A stacker's steered drive unit hangs from a 20 mm mounting plate between two upright cabinet walls. Each wall needs a seat for that plate; 2,000 seats a year.

- Wall: 8 thick, steel, from x = 20 to 262, where x counts rearward from the mast's front.
- Plate: rests on the seat's top and is held by three M12 x 45 screws from above, at x = 50, 145 and 240, 12.5 from the wall's face.
- Load: the truck stands on the unit's wheel, which pushes the plate up with 6 kN in all, shared by two seats. The screws therefore pull.
- The unit is lowered in from above. Two lugs on its sides come within 27 of the walls' faces and must pass the seats.
- The unit is taken out and put back in service.

The wheel lifts the plate off its seat, so the threads matter more than the bearing face. On average a screw carries 3,000 / 3 = 1 kN, little for an M12, but the threads must survive repeated removal. A screw reaches 45 - 20 = 25 into the seat, so I make it 30 high and tap it right through.

Flat bar of 25 x 30 in S235 needs only sawing to 242, the wall's full length, and three holes. It welds easily to the wall. The holes lie on the bar's middle line, 12.5 from the wall, with 6.5 of metal on either side.

The unit's lugs come within 27 of the wall. A width of 25 leaves them 2 to pass.

The bar is tapped while loose. Its threads then locate it in the welding jig, so both seats match the plate's holes.

The model, in build123d:

```python
"""Drive seat."""

from build123d import *

FRONT_T = 20
PARTITION_X = 262
DRIVE_SEAT_W = 25
DRIVE_SEAT_H = 30
DRIVE_BOLT_X = (50, 145, 240)


def block(x0, x1, y0, y1, z0, z1, mode=Mode.ADD):
    with Locations(((x0 + x1) / 2, (y0 + y1) / 2, (z0 + z1) / 2)):
        Box(abs(x1 - x0), abs(y1 - y0), abs(z1 - z0), mode=mode)


def boss(d, z0, z1, points=((0, 0),), on=Plane.XY, mode=Mode.ADD):
    """A round at each point of a plane, from z0 to z1 along its normal."""
    with Locations(*(on.location * Pos(*p, (z0 + z1) / 2) for p in points)):
        Cylinder(d / 2, abs(z1 - z0), mode=mode)


def bore(d, z0, z1, points=((0, 0),), on=Plane.XY):
    boss(d, z0, z1, points, on, Mode.SUBTRACT)


with BuildPart() as bar:
    block(FRONT_T, PARTITION_X, -DRIVE_SEAT_W / 2, DRIVE_SEAT_W / 2, -DRIVE_SEAT_H / 2, DRIVE_SEAT_H / 2)
    bore(12, -DRIVE_SEAT_H / 2, DRIVE_SEAT_H / 2, [(x, 0) for x in DRIVE_BOLT_X])

result = bar.part
```
